This lid closes a slide-in battery pack for a toy quadcopter for good; nobody may open it. It must also make the pack fit one way up only.

Datum: the pack's nose, on its underside; y to the tail, z up, in mm. The polypropylene case below is 19.4 wide and 55.9 long with 0.7 walls, 0.9 at the tail, its rim at z 7.6 and a partition at y 37.5 to 38.3. The cell's top is at z 8.2 and may swell by 0.9. A soft foam pad 1.2 thick lies on each end of the cell, where it swells least; the lid must squeeze both, so that the cell can't rattle. A plug 5.6 wide passes through the nose up to z 9.0. Behind the partition a latch tongue, tip at y 39.7 and top at z 1.6, must rise 1.3 but not past 1.5.

The bay's roof is at z 10.1. At its mouth, 45° haunches cut the upper corners, from x ±7.8 at the roof to x ±9.9 at z 8.0. The nose runs against a stop. A 10 N sideways knock can pass through the pack. Yearly: 200,000.

Glue holds badly on polypropylene and screws could be undone, so the lid is moulded in the same plastic and welded by ultrasound. Ridges 0.45 wide and 0.35 high along both sides and the tail melt into the case's rim. Four tongues reach 1 into the case's corners with 0.2 of play, so it sits true before the weld.

The roof is 0.7 thick with its underside at z 9.1, just the room that the cell needs to swell, and it squeezes the foam pads by a quarter. Both long edges are bevelled by 1.9 at 45° and pass the haunches with 0.2 to spare. The case's square bottom edges don't, so a pack that is upside down stops at the mouth.

A rib meets the partition and shuts the cell in. Behind it a post 5 wide comes down to z 3.0 and stops the latch after 1.4. A window of 14 by 11.8 over the latch's room saves 0.1 g.

The model, in FreeCAD:

```python
"""Battery lid. Welded on the case; its eaves key the pack, its tongues locate it, and a post stops the latch.
Drawn in its place in the craft: the pack's nose is at y -15.7 and its underside at z 9.9."""

import FreeCAD as App
import Part
from FreeCAD import Vector
from math import radians, sqrt, tan

BELLY_Z = 9.2
RIB_DRAFT = 0.5
BELLY_WALL = 0.7
RIB = 0.8
PLAY = 0.1
CELL_L = 32
CELL_H = 7.5
CELL_Y = 5.5
SWELL = 0.9  # free over the cell, 12 % of its thickness
CASE_W = 19.4
CASE_WALL = 0.7
CASE_BACK = 0.9
CASE_Y0 = -15.7
CASE_Y1 = 40.2
CASE_Z, CASE_H = BELLY_Z + BELLY_WALL, CELL_H + SWELL + 2 * CASE_WALL
CASE_TOP = CASE_Z + CASE_H
PARTITION_Y = CELL_Y + CELL_L / 2 + 0.3
EAVE, EAVE_LAND, LEAD_IN = 1.9, 0.3, 0.4  # the lid's bevelled long edges key the pack
CASE_RIM = CASE_TOP - EAVE - EAVE_LAND
DIRECTOR_W, DIRECTOR_H, DIRECTOR_SLOPE = 0.45, 0.35, 28  # the lid's energy director
LID_WINDOW, LID_WINDOW_R, LID_WINDOW_Y = (14, 11.8), 1, 31.3
LATCH_T = 1.4
LATCH_TIP = 24
LATCH_ROOT, LATCH_Z = CASE_Y1 - CASE_BACK, CASE_Z + 0.2
LATCH_BARB_W = 5
LATCH_LIFT = 1.4
POWER_PLUG = (5.6, 5.6, 3.4)
POWER_Z = CASE_TOP - CASE_WALL - PLAY - POWER_PLUG[2] / 2


def span(x0, x1, y0, y1, z0, z1):
    """A block between its faces."""
    return Part.makeBox(x1 - x0, y1 - y0, z1 - z0, Vector(x0, y0, z0))


def rib(x0, x1, y0, y1, z0, z1, draft=RIB_DRAFT):
    """A rib or slot with its full size at z0, narrowing toward z1."""
    u, v, h = abs(x1 - x0) / 2, abs(y1 - y0) / 2, abs(z1 - z0)
    t = h * tan(radians(draft))
    body = Part.makeWedge(-u, 0, -v, t - v, t - u, u, h, v, v - t, u - t)
    # The wedge narrows along its y axis, which is turned up or down.
    turn = App.Rotation(Vector(1, 0, 0), 90 if z1 > z0 else -90)
    body.Placement = App.Placement(Vector((x0 + x1) / 2, (y0 + y1) / 2, z0), turn)
    return body


def both_sides(half):
    """A section's corners from those of its right half, listed from the bottom up."""
    return [*half, *[(-u, z) for u, z in reversed(half)]]


def nose_bevel(point, normal):
    """The waste outside the lead-in at the pack's nose, on a long face that passes through a point of that nose."""
    waste = Part.makeBox(200, 200, 100, Vector(-100, -100, 0))
    direction = Vector(*normal).normalize() + Vector(0, -1, 0)
    waste.Placement = App.Placement(Vector(*point) + Vector(0, LEAD_IN, 0), App.Rotation(Vector(0, 0, 1), direction))
    return waste


def plug_notch(z):
    """The plug's seat in the pack's front wall, from the seam up or down to z."""
    half = POWER_PLUG[0] / 2 + PLAY
    return rib(-half, half, CASE_Y0 - 1, CASE_Y0 + CASE_WALL + PLAY, CASE_RIM, z)


def lid_form(inset=0.0):
    """The lid's outside with its two bevelled eaves, or a surface so far inside it."""
    half, top, eave = CASE_W / 2 - inset, CASE_TOP - inset, CASE_W / 2 + CASE_TOP - EAVE - inset * sqrt(2)
    outline = [(eave - CASE_RIM, CASE_RIM)] if inset else [(half, CASE_RIM), (half, eave - half)]
    points = [Vector(x, CASE_Y0 + inset, z) for x, z in both_sides([*outline, (eave - top, top)])]
    section = Part.Face(Part.makePolygon(points + points[:1]))
    return section.extrude(Vector(0, CASE_Y1 - CASE_Y0 - 2 * inset, 0))


under, half, inner = CASE_RIM, CASE_W / 2, CASE_TOP - CASE_WALL
room = half - CASE_WALL - PLAY

lid = lid_form().cut(nose_bevel((0, CASE_Y0, CASE_TOP), (0, 0, 1)))
for s in (1, -1):
    lid = lid.cut(nose_bevel((s * half, CASE_Y0, CASE_TOP - EAVE), (s, 0, 1)))
    lid = lid.cut(nose_bevel((s * half, CASE_Y0, under), (s, 0, 0)))
lid = lid.cut(lid_form(CASE_WALL))
lid = lid.cut(plug_notch(POWER_Z + POWER_PLUG[2] / 2 + PLAY / 2))

# A rib closes the partition; four tongues with a lead-in grow out of the end walls and enter the case's corners.
inside = rib(-half, half, PARTITION_Y, PARTITION_Y + RIB, inner, under)
tongues = []
for y, wall in ((CASE_Y0 + CASE_WALL + PLAY, CASE_Y0), (LATCH_ROOT - RIB - PLAY, CASE_Y1)):
    for s in (1, -1):
        tongues.append(rib(s * (room - EAVE), s * room, y, y + RIB, inner, under - 1, 3))
        tongues.append(rib(s * (room - EAVE), s * room, wall, y + RIB / 2, inner, under, 3))
inside = inside.multiFuse(tongues).removeSplitter()
bounds = lid_form(CASE_WALL / 2).fuse(span(-half, half, CASE_Y0, CASE_Y1, CASE_Z, under))
inside = inside.common(bounds).removeSplitter()
lid = lid.fuse(inside).removeSplitter()
post = rib(-LATCH_BARB_W / 2, LATCH_BARB_W / 2, LATCH_TIP, LATCH_TIP + RIB, inner, LATCH_Z + LATCH_T + LATCH_LIFT)
lid = lid.fuse(post).removeSplitter()

# A window over the latch's room lightens the lid; the partition keeps the cell shut in.
w, d = LID_WINDOW
window = span(-w / 2, w / 2, LID_WINDOW_Y - d / 2, LID_WINDOW_Y + d / 2, inner, CASE_TOP)
window = window.makeFillet(LID_WINDOW_R, [e for e in window.Edges if e.BoundBox.ZLength > CASE_WALL / 2])
lid = lid.cut(window)

# Sharp energy directors run along the seam; they are drawn as moulded, and melt into the case's rim.
x, y0, y1, ridge = half - CASE_WALL / 2, CASE_Y0 + CASE_WALL, CASE_Y1 - CASE_WALL / 2, DIRECTOR_W / 2
directors = [rib(s * x - ridge, s * x + ridge, y0, y1, under, under - DIRECTOR_H, DIRECTOR_SLOPE) for s in (1, -1)]
directors.append(rib(-x, x, y1 - ridge, y1 + ridge, under, under - DIRECTOR_H, DIRECTOR_SLOPE))
lid = lid.multiFuse(directors).removeSplitter()

result = lid
Part.show(result)
```
